Low in the open hull of an exhibition model sits a dummy equipment housing, seen from starboard. It should read as a sealed box with a lid.

Take the datum on top of its shelf, midway between two cross frames and on the hull's centreline.

- The frames' faces are 55.5 mm ahead of and behind the datum.
- The shelf is 5 mm thick and 160 mm wide. It has 3.4 mm holes 30 mm ahead of and behind the datum, for 2.9 x 13 mm tapping screws from below.
- Another shelf hangs 134 mm above.
- The box goes in from ahead, through a window in the front frame. That is 255 mm wide and 124 mm high, its sill is level with the shelf, and its lower corners have a 35 mm radius.
- It carries nothing. Keep it under 0.5 kg.
- Dry indoor use; three each year.

Getting it in sets the size. At 170 mm wide, the box's sides stand 85 mm from the centreline, inside the point 92.5 mm out where the window's corner radius begins. At 105 mm high it passes the 124 mm window with room for fingers. Its 100 mm length leaves 5.5 mm to each frame.

It is printed in nylon as one hollow piece with 2 mm walls, at about 0.2 kg; solid, it would weigh 1.8 kg. A 36 mm hole in the floor lets the powder out and is hidden by the shelf.

The lid is only a shape: the top 3 mm is set in by 6 mm all round. The aft starboard corner is cut off by 14 mm, so the side on view is not a plain block.

Two bosses, 9 mm across and 10 mm tall, have 2.3 mm pilot holes. The screws enter them by 8 mm, which a 2 mm floor could not give. Paint supplies the colour.

The model, in OpenSCAD:

```openscad
// Keel box.

$fn = 96;
eps = 0.01;

PILOT = 2.3;  // for 2.9 ISO 1478 tapping screws
SIDES = [-1, 1];  // aft, ahead
KEEL_BOX_SIZE = [100, 170, 105];
BOX_WALL = 2;
BOX_SCREW_X = 30;

bevel = 14;
corner_r = 3;

x = KEEL_BOX_SIZE[0] / 2;
y = KEEL_BOX_SIZE[1] / 2;
high = KEEL_BOX_SIZE[2];

module plan(w) {
    offset(r = corner_r) offset(delta = -corner_r)
        polygon([
            [-x + bevel + w / 2, -y + w],
            [x - w, -y + w],
            [x - w, y - w],
            [-x + w, y - w],
            [-x + w, -y + bevel + w / 2]
        ]);
}

module box_screws() {
    for (s = SIDES)
        translate([s * BOX_SCREW_X, 0, 0]) children();
}

module shell() {
    difference() {
        union() {
            linear_extrude(high - 3) plan(0);
            linear_extrude(high) plan(6);  // lid
        }
        translate([0, 0, BOX_WALL]) {
            linear_extrude(high - 3 - 2 * BOX_WALL) plan(BOX_WALL);
            linear_extrude(high - 2 * BOX_WALL) plan(6 + BOX_WALL);
        }
    }
}

difference() {
    union() {
        shell();
        box_screws() cylinder(d = 9, h = 10);
    }
    translate([0, 0, -eps])
        cylinder(d = 36, h = BOX_WALL + 2 * eps);  // lets the powder out
    box_screws()
        translate([0, 0, -eps]) cylinder(d = PILOT, h = 10 + 2 * eps);
}
```
